Each load wheel of a forklift turns on a fixed 25 mm axle held at both ends. This plate holds the outer end; 600 a year.

Origin at the axle, x forward, z up. The base plate's top is at z −10 and its underside at −35; its front edge is at x −125. A 20 mm cross plate stands on it from x −145 to −125. A sheet guard encloses everything from x −197 to 112, rests on your part at z 52, and is held by M6 screws at x −150 and 25. The floor is at z −105; keep 40 clear.

Your end of the axle takes up to 10.6 kN upward, in a full stop with the load leading. A brake on the inner face passes 120 N m through four M6 screws on a 61 mm radius, 35° above and below horizontal. Its cable leaves at x −61 and returns inboard behind the cross plate. An axle keeper needs two M8 at x −32, z ±16.

The axle sits 125 mm ahead of the base plate, so the cheek is a short cantilever. I cut it by laser from 15 mm S355. It stands on the base plate for 65 mm and is welded there and to the cross plate, then drops in front of the base plate's edge to 50 below the axle.

The weakest section is at that edge, 62 mm high: 10.6 kN × 125 mm / 9,610 mm³ = 138 MPa, against 355. The axle's pressure in its hole is 28 MPa.

The axle hole is drilled and reamed after welding, in line with the inner support, because weld pull would otherwise tilt the axle. Four 6.6 mm holes take the brake screws, two M8 threads the keeper and two 15 mm holes the cable. The guard's M6 threads go into the top edge, with 4.5 mm of steel on each side.

The part in FreeCAD (millimetres):

```python
"""Outer cheek. Here z runs up from the floor, so the axle lies at x 0, z 105; y 0 is the middle of the plate's thickness."""

import math
import FreeCAD as App
import Part
from FreeCAD import Vector

UP = Vector(0, 0, 1)
LEFT = Vector(0, 1, 0)
SIDES = (-1, 1)  # below, above the axle
PITCH = {3: 0.5, 4: 0.7, 5: 0.8, 6: 1, 8: 1.25, 10: 1.5, 12: 1.75, 16: 2, 20: 2.5}
CORE = {3: 2.5, 4: 3.3, 5: 4.2, 6: 5, 8: 6.8, 10: 8.5, 12: 10.2, 16: 14, 20: 17.5}
CLEAR = {3: 3.4, 4: 4.5, 5: 5.5, 6: 6.6, 8: 9, 10: 11, 12: 13.5, 16: 17.5, 20: 22}
SKIN = 3
HEAVY = 25
LOAD_WHEEL_R = 105
BASE_Z = 70
FLOOR = BASE_Z + HEAVY
ARCH_X = -125
OUTER_CHEEK_T = 15
OUTER_CHEEK_X = (-190, 70)
OUTER_CHEEK_R = 20
GUARD_TOP = 160
OUTER_CHEEK = [(OUTER_CHEEK_X[0], FLOOR), (ARCH_X, FLOOR), (ARCH_X, 55), (OUTER_CHEEK_X[1], 55), *[(x, GUARD_TOP - SKIN) for x in OUTER_CHEEK_X[::-1]]]
WHEEL_BRAKE_R = 61
WHEEL_BRAKE_SCREWS = [(WHEEL_BRAKE_R * math.cos(math.radians(a)), WHEEL_BRAKE_R * math.sin(math.radians(a))) for a in (35, 215, -35, 145)]
BRAKE_LEAD = [(-WHEEL_BRAKE_R, LOAD_WHEEL_R), (-170, 120)]  # out through the outer cheek, and in again
AXLE_D = 25
KEEPER_X = -32
KEEPER_PITCH = 32
GUARD_SCREW_X = (-150, 25)


def drill(shape, points, way, d, depth):
    """Holes from the points into the shape; way looks out of the drilled face."""
    return shape.cut([Part.makeCylinder(d / 2, depth, Vector(*p), way * -1) for p in points])


def tap(shape, points, way, d, depth):
    """Blind thread of that depth, drilled three pitches deeper."""
    shape = drill(shape, points, way, d, depth)
    return drill(shape, points, way, CORE[d], depth + 3 * PITCH[d])


face = OUTER_CHEEK_T / 2
corners = [Vector(x, -face, z) for x, z in OUTER_CHEEK]
plate = Part.Face(Part.makePolygon(corners + corners[:1])).extrude(LEFT * OUTER_CHEEK_T)
toe = Vector(OUTER_CHEEK_X[1], 0, 55)
plate = plate.makeFillet(OUTER_CHEEK_R, [e for e in plate.Edges if (e.CenterOfMass - toe).Length < 1e-3])

plate = drill(plate, [(0, face, LOAD_WHEEL_R)], LEFT, AXLE_D, OUTER_CHEEK_T)
plate = drill(plate, [(KEEPER_X, face, LOAD_WHEEL_R + s * KEEPER_PITCH / 2) for s in SIDES], LEFT, 8, OUTER_CHEEK_T)
plate = drill(plate, [(x, face, LOAD_WHEEL_R + z) for x, z in WHEEL_BRAKE_SCREWS], LEFT, CLEAR[6], OUTER_CHEEK_T)
plate = drill(plate, [(x, face, z) for x, z in BRAKE_LEAD], LEFT, 15, OUTER_CHEEK_T)
plate = tap(plate, [(x, 0, GUARD_TOP - SKIN) for x in GUARD_SCREW_X], UP, 6, 12)

result = plate
Part.show(result)
```
